- Right outer wall of a hand-held toy gun's body, against a 6 mm core; the player grips its rear. 200 a year, dry indoor use.
- Datum: X forward from the tail, Y up from the top edge. Nose at X 477, underside at Y −64.
- A bar 14.4 mm high, centred on Y −23 and 0.25 mm short of the outer face, slides from X 54 to 361. Pump dowels, 6 mm, run ahead of it at Y −20, up to X 429.
- Lower 6 mm dowels run at Y −54 from X 124; the front one stops with its edge at X 429.
- Steel trigger pin, 3 × 12 mm, centred in the core at (57, −40), hidden from outside.
- Wooden 3 mm pins at (18, −10), (31.5, −45.5), (16.5, −88.5), (98, −50), (467, −9.5).
- M3 pivot at (467, −55), taking about 19 N here; 2.2 mm lock pin at (447, −55).
- Finger space: X 60 to 78 below Y −56.
- Usual router bit: 3 mm.

Two long slots leave narrow strips, so I rout the plate from 6 mm plywood, whose crossed plies resist splitting. The upper slot is 15 mm high, 0.3 mm clear above and below the bar, and runs from X 54 to 439. The lower one is 6.5 mm high for the 6 mm dowels. Its front end at X 429 is the pump's stop, and its rear end at X 113 stays clear of them. That leaves 6.75 mm of wood along the underside. Inside corners are at least 1.6 mm, for the 3 mm bit.

Pins and pivot get 3.1 mm through holes. The pivot's 19 N on 3 × 6 mm is about 1 MPa. The lock pin has 2.7 mm, loose enough to find by hand. The trigger pin enters 3 mm, so its hole is blind from the inside, 3.5 mm deep before the drill point, and the outer face stays whole. The outer rim is rounded to 1.5 mm for the hand.

CAD program (build123d, mm):

```python
"""Right side."""

from build123d import *

PLY = 6
INSIDE_R = 1.6  # inside corners, for a 3 mm router bit
EDGE_R = 1.5  # rounded edges
DOWEL_PLAY = 0.1  # stock dowels go into holes one drill size up, with room for glue
PIN_D = 3
PIN_HOLE = PIN_D + DOWEL_PLAY
DRILL_POINT = 0.3  # of the diameter, at the floor of a blind hole
NOSE, HEIGHT = 477, 64
BUTT = [(NOSE, 0, 2), (28, 0, 3), (24, 4, 3), (18.5, 4, 1.8), (18.5, 0, INSIDE_R), (12, 0, 2), (-0.5, -29, 2), (7.5, -46, 25), (-14.5, -112, 3), (31.5, -118, 2)]
FINGER_NOTCH = [(43, -74, 60), (56, -53, 25), (76, -46.5, INSIDE_R), (83, -HEIGHT, 2)]
BODY_PINS = [(18, -10), (31.5, -45.5), (16.5, -88.5), (98, -50), (467, -9.5)]
UPPER_Y, UPPER_W, UPPER_REAR, UPPER_FRONT = -23, 15, 54, 439
LOWER_Y, LOWER_W, LOWER_REAR, LOWER_FRONT = -54, 6.5, 113, 429
PIVOT_X = 467
PIVOT_Y = -55
PUSH = 20
LOCK_HOLE = 2.7
TRIGGER_X = 57
TRIGGER_Y = -40
TRIGGER_PIN_SEAT = 3.5


def outline(corners):
    """A face from (x, y, radius) corners; a radius of 0 leaves the corner sharp."""
    with BuildSketch() as face:
        turning = sum(a[0] * b[1] - b[0] * a[1] for a, b in zip(corners, corners[1:] + corners[:1]))
        Polygon(*[c[:2] for c in (corners if turning > 0 else corners[::-1])], align=None)
        for x, y, radius in corners:
            if radius:
                fillet(face.vertices().sort_by_distance((x, y, 0))[0], radius)
    return face.sketch


def blind_hole(diameter, depth):
    """What a twist drill takes out, from the origin along Z."""
    with BuildPart() as hole:
        with BuildSketch(Plane.XZ):
            Polygon((0, -1), (diameter / 2, -1), (diameter / 2, depth), (0, depth + DRILL_POINT * diameter), align=None)
        revolve(axis=Axis.Z)
    return hole.part


TRIGGER_PIN = (TRIGGER_X, TRIGGER_Y)
LOCK_PLACE = (PIVOT_X - PUSH, PIVOT_Y)
SIDE_HOLES = [*BODY_PINS, (PIVOT_X, PIVOT_Y)]


def side_profile():
    with BuildSketch() as profile:
        add(outline(BUTT + FINGER_NOTCH + [(NOSE, -HEIGHT, 3)]))
        with Locations(((UPPER_REAR + UPPER_FRONT) / 2, UPPER_Y)):
            RectangleRounded(UPPER_FRONT - UPPER_REAR, UPPER_W, INSIDE_R, mode=Mode.SUBTRACT)
        with Locations(((LOWER_REAR + LOWER_FRONT) / 2, LOWER_Y)):
            RectangleRounded(LOWER_FRONT - LOWER_REAR, LOWER_W, INSIDE_R, mode=Mode.SUBTRACT)
    return profile.sketch


with BuildPart() as side:
    extrude(side_profile(), amount=PLY)
    fillet(side.faces().sort_by(Axis.Z)[-1].outer_wire().edges(), EDGE_R)
    with Locations(*SIDE_HOLES):
        Hole(PIN_HOLE / 2)
    with Locations(LOCK_PLACE):
        Hole(LOCK_HOLE / 2)
    with Locations(TRIGGER_PIN):
        add(blind_hole(PIN_HOLE, TRIGGER_PIN_SEAT), mode=Mode.SUBTRACT)

result = side.part
```
